The front of a toy robot car shows two eyes, and this part carries the light of forty cyan lamps out through a black visor 1.8 mm thick, whose forty windows are 2.6 mm wide and 1.9 mm high. From the middle of the eye field on the visor's front face, the eyes are centred 14.3 mm left and right, each with rows of 2, 4, 4, 4, 4 and 2 windows, 3.5 mm between rows and 3.2 mm between columns; the face is curved to a 280 mm radius in plan and leans forward 0.29 mm per mm of height. The part enters from behind through an opening of 45.1 × 23.1 mm, a mask with light tunnels closes against it 3.2 mm behind the face, and 20,000 a year must survive falls from a table.

Forty separate light guides would be hopeless to assemble, so I make one clear plate with forty pips. Polycarbonate, tinted cyan, is transparent and doesn't splinter in a fall. Injection moulding forms all the pips at once.

The plate fills the space between visor and mask: 1.35 mm thick measured level, curved and leaning like the face, and 44.8 × 22.8 mm, so it has 0.15 mm all round in the opening. The pips are 2.5 × 1.8 mm, 0.05 mm smaller than the windows on each side, and end 0.05 mm behind the visor's face, so that fingers rub the visor and not the pips. For this they stand 1.75 mm out of the plate: at 1.8 mm, just the thickness of the visor, they would come flush with its face once the plate is clamped against it. They all point straight ahead, not square to the curve, so the part draws from the mould and slides into the visor in one direction. They are short enough to go without draft.

The mask clamps the plate, so it needs no fixing of its own. The common plate lets a little light stray between neighbours, which I accept.

The part in FreeCAD (millimetres):

```python
"""Eye lens, where it stands in the car: x to the car's left, y to the rear, z up from the floor.
The middle of the eye field on the visor's front face is at (0, -146.55, 53.7)."""

import math
import FreeCAD as App
import Part
from FreeCAD import Vector

LEAN, EYE_LINE = 0.29, 62  # the face leans out by so much a millimetre; its plan is given at this height
NOSE_PLAN = [(60.9, -90), (60.0, -144.3, 25), (0, -150.4, 280), (-60.0, -144.3, 25), (-60.9, -90)]
NOSE_WALL = 3.2
VISOR_T = 1.8
EYE_X, EYE_Z, EYE_PITCH, EYE_ROWS = 14.3, 53.7, (3.2, 3.5), (2, 4, 4, 4, 4, 2)
DOT = (2.6, 1.9)


def outline(corners, inset=0.0, z=0.0):
    """A closed wire through corners (x, y) or (x, y, radius), moved inward by inset."""
    spots = [Vector(c[0], c[1], z) for c in corners]
    hand = math.copysign(1, sum(a.cross(b).z for a, b in zip(spots, spots[1:] + spots[:1])))
    bends = []
    for k, spot in enumerate(spots):
        come = (spot - spots[k - 1]).normalize()
        go = (spots[(k + 1) % len(spots)] - spot).normalize()
        turn = math.atan2(come.cross(go).z, come.dot(go))
        left = Vector(-come.y - go.y, come.x + go.x, 0).normalize() * (1 / math.cos(turn / 2))
        spot = spot + left * (hand * inset)
        radius = corners[k][2] if len(corners[k]) > 2 else 0
        if radius:
            radius = max(radius - inset * hand * math.copysign(1, turn), 0.2)
            reach = radius * abs(math.tan(turn / 2))
            middle = spot + left * math.copysign(radius * (1 - math.cos(turn / 2)), turn)
            bends.append([spot - come * reach, middle, spot + go * reach])
        else:
            bends.append([spot])
    edges = []
    for bend, following in zip(bends, bends[1:] + bends[:1]):
        if len(bend) > 1:
            edges.append(Part.Arc(*bend).toShape())
        if (bend[-1] - following[0]).Length > 1e-5:
            edges.append(Part.LineSegment(bend[-1], following[0]).toShape())
    return Part.Wire(edges)


def nose_walls(inset):
    base = Part.Face(outline(NOSE_PLAN, inset, 28))
    base.translate(Vector(0, LEAN * (EYE_LINE - 28), 0))
    return base.extrude(Vector(0, -LEAN * 60, 60))


LENS_FIELD = Part.makeBox(44.8, 20, 22.8, Vector(-22.4, -155, EYE_Z - 11.4))
LENS_FIELD = LENS_FIELD.makeFillet(2, [e for e in LENS_FIELD.Edges if e.BoundBox.YLength > 1])
EYE_DOTS = [(side * EYE_X + (k - (count - 1) / 2) * EYE_PITCH[0], EYE_Z + (2.5 - row) * EYE_PITCH[1]) for side in (-1, 1) for row, count in enumerate(EYE_ROWS) for k in range(count)]


def eye_dots(wide, high, y0, y1):
    return [Part.makeBox(wide, y0 - y1, high, Vector(x - wide / 2, y1, z - high / 2)) for x, z in EYE_DOTS]


lens = nose_walls(VISOR_T + 0.05).cut(nose_walls(NOSE_WALL)).common(LENS_FIELD)
limit = nose_walls(0.1).cut(nose_walls(VISOR_T + 0.5))
dots = [dot.common(limit) for dot in eye_dots(DOT[0] - 0.1, DOT[1] - 0.1, -138, -155)]  # 1.75 out of the plate: 0.05 behind the visor's face once clamped
lens = lens.multiFuse(dots).removeSplitter()

result = lens
Part.show(result)
```
